At the very tip of each outer wing, a rib must close the part ahead of the spar. A 6 mm plastic tip plate is bonded to its outboard face, and the two 1 mm wing skins to its edge.

- Wing section at the tip: four-digit type, chord 500 mm, 15.5% thick, 2.5% camber at mid-chord, measured to the skins' inner faces.
- Datum: the spar's mid-plane, at 33% of the chord. The spar's front face is 21.5 mm ahead, and the rib's rear end is bonded to it.
- The leading-edge strap inside the skins stops 15 mm short of the tip, so here the skins have nothing else to meet on.

The air load is only about 200 N at ultimate. Expect knocks in the hangar. Left and right wings should share one part. Twenty-four a year.

Two bonds meet here: the skins on the edge and the tip plate on the face. A thin pressed rib would have a rounded bend just where the two come together. A flat 10 mm plate of 6061-T6 gives the skins a 10 mm land and the tip plate a full, flat face. Laser cutting needs no tool, which suits 24 parts a year.

The outline runs right round the leading edge, because the strap has ended and this rib alone joins the skins there. At the outboard face it lies 0.1 mm inside them for the bond, and it stops square at the spar's front face. The edge is cut square, but the wing's chord grows by 1 mm across the plate. At the inboard face the gap is therefore wider: from 0.16 mm below, near the spar, to 0.43 mm at the leading edge. The skins need a gap-filling epoxy paste here, spread over the whole land.

One window, 73 mm long, lightens the middle. It keeps 14 mm of metal above and below and has 9 mm corners. The load is far too small to need the full plate, but the width is needed for bonding.

The plate is flat and alike on both faces, so the same piece fits the other wing with its other face outboard.

The part in CadQuery (millimetres):

```python
"""Nose rib 9."""

import math
import cadquery as cq

BOND = 0.1
PANEL_SPAN = 5530
ROOT_CHORD, TIP_CHORD = 1060, 500
DATUM, THICK, CAMBER = 0.33, 0.155, 0.025
TIP_RIB = 10
OUTER_CAP_W = 40
OUTER_WEB = 1.5
OUTER_FACE = OUTER_CAP_W / 2 + OUTER_WEB


def chord_at(x):
    return ROOT_CHORD + (TIP_CHORD - ROOT_CHORD) * x / PANEL_SPAN


def foil_z(u, side):
    """Height of a four-digit NACA section at the share u of its chord, in chords. side: 1 above, -1 below."""
    half = 5 * THICK * (0.2969 * math.sqrt(u) - 0.126 * u - 0.3516 * u ** 2 + 0.2843 * u ** 3 - 0.1036 * u ** 4)
    return side * half + 4 * CAMBER * u * (1 - u)


def foil_point(x, u, side, out=0):
    """A point (y, z) of the section at x, lying out beyond the inner face of the skin."""
    chord = chord_at(x)
    ny, nz = -1, 0
    if u:
        slope = (foil_z(u + 1e-6, side) - foil_z(u, side)) * 1e6
        length = math.hypot(slope, 1)
        ny, nz = -side * slope / length, side / length
    return (u - DATUM) * chord + ny * out, foil_z(u, side) * chord + nz * out


def skin_z(x, y, side):
    """Height of the skin's inner face."""
    chord = chord_at(x)
    return foil_z(max(y / chord + DATUM, 0), side) * chord


def foil_body(x, out, thickness, last=0.95):
    shares = [last * (k / 20) ** 2 for k in range(21)]
    points = [foil_point(x, u, 1, out) for u in shares[:0:-1]] + [foil_point(x, u, -1, out) for u in shares]
    return (
        cq.Workplane("YZ")
        .spline(points, parameters=list(range(41)))
        .close()
        .extrude(thickness / 2, both=True)
    )


def rib_web(x, thickness, y0, y1, *spans):
    """A rib between y0 and y1, with a lightening window over each span."""
    pane = cq.Workplane("YZ").moveTo((y0 + y1) / 2, 0).rect(y1 - y0, 400).extrude(thickness, both=True)
    rib = foil_body(x + thickness / 2, -BOND, thickness).intersect(pane)
    for a, b in spans:
        corners = [(y, skin_z(x, y, s) - s * 14) for y, s in ((a, -1), (b, -1), (b, 1), (a, 1))]
        window = cq.Workplane("YZ").polyline(corners).close().extrude(thickness, both=True).edges("|X").fillet(9)
        rib = rib.cut(window)
    return rib


x = PANEL_SPAN - TIP_RIB / 2

result = rib_web(x, TIP_RIB, -400, -OUTER_FACE, (-0.23 * chord_at(x), -42))
```
